A slide switch behind the back of a toy's head needs a knob for small fingers. The switch's lever is 4 x 3 mm, stands 4 mm out of the switch's face and travels 4 mm along its longer side, with a force of 2 to 3 N.

Heights count from that face. The toy's wall lies from 1.3 to 2.9 mm above it, and has a slot 10.6 mm long and 5.6 mm wide, centred on the travel. Under the wall is a space 11.7 mm long and 6.9 mm wide. Outside, the slot opens into a dish with a floor of 14 x 8 mm. The knob goes on the lever before the switch is fitted from inside, and a child must never be able to pull it off. 200,000 a year, used indoors.

The wall itself can keep the knob in, so I give it a foot wider than the slot: 7.4 x 6.6 mm and 1 mm thick. It overlaps the wall by 0.5 mm on each long side. With 4 mm of travel it sweeps 11.4 mm, inside the 11.7 mm space. Fitted 0.15 mm above the switch, it has the same 0.15 mm left under the wall, so it slides without rubbing on both.

The knob above it is 6.2 x 5.2 mm and passes the slot with 0.2 mm on each side. It rises about 3 mm over the dish's floor, enough for a fingertip, and its top edge has a 0.6 mm radius.

The socket is 3.96 x 2.96 mm, a light press on the lever that holds the knob while the switch is being fitted. At 4.3 mm deep it does not bottom on the lever. Grey ABS is moulded upward, and the core forms the socket.

CAD program (CadQuery, mm):

```python
"""Switch cap."""

import math
import cadquery as cq

DRAFT = 1.0
SWITCH_WIDE = 6.9
LEVER_LONG = 4
LEVER_WIDE = 3
KNOB_LONG = 6.2
KNOB_WIDE = 5.2


def rounded(wide, high, radius):
    return cq.Sketch().rect(wide, high).vertices().fillet(radius)


def knob(wide, high, start, end, radius, draft=DRAFT):
    """A rounded rectangle that rises along z and narrows by draft from start to end."""
    long = end - start
    less = long * math.tan(math.radians(draft))
    bottom = rounded(wide, high, radius)
    top = rounded(wide - 2 * less, high - 2 * less, radius - less)
    return (
        cq.Workplane("XY", origin=(0, 0, start))
        .placeSketch(bottom, top.moved(cq.Location(cq.Vector(0, 0, long))))
        .loft(ruled=True)
    )


cap = (
    cq.Workplane("XY")
    .box(KNOB_LONG + 1.2, SWITCH_WIDE - 0.3, 1, centered=(True, True, False))
    .edges("|Z")
    .fillet(0.5)
    .union(knob(KNOB_LONG, KNOB_WIDE, 1, 5.8, 1))
    .faces(">Z")
    .edges()
    .fillet(0.6)
    .cut(
        cq.Workplane("XY").box(
            LEVER_LONG - 0.04, LEVER_WIDE - 0.04, 4.3, centered=(True, True, False)
        )
    )
)

result = cap
```
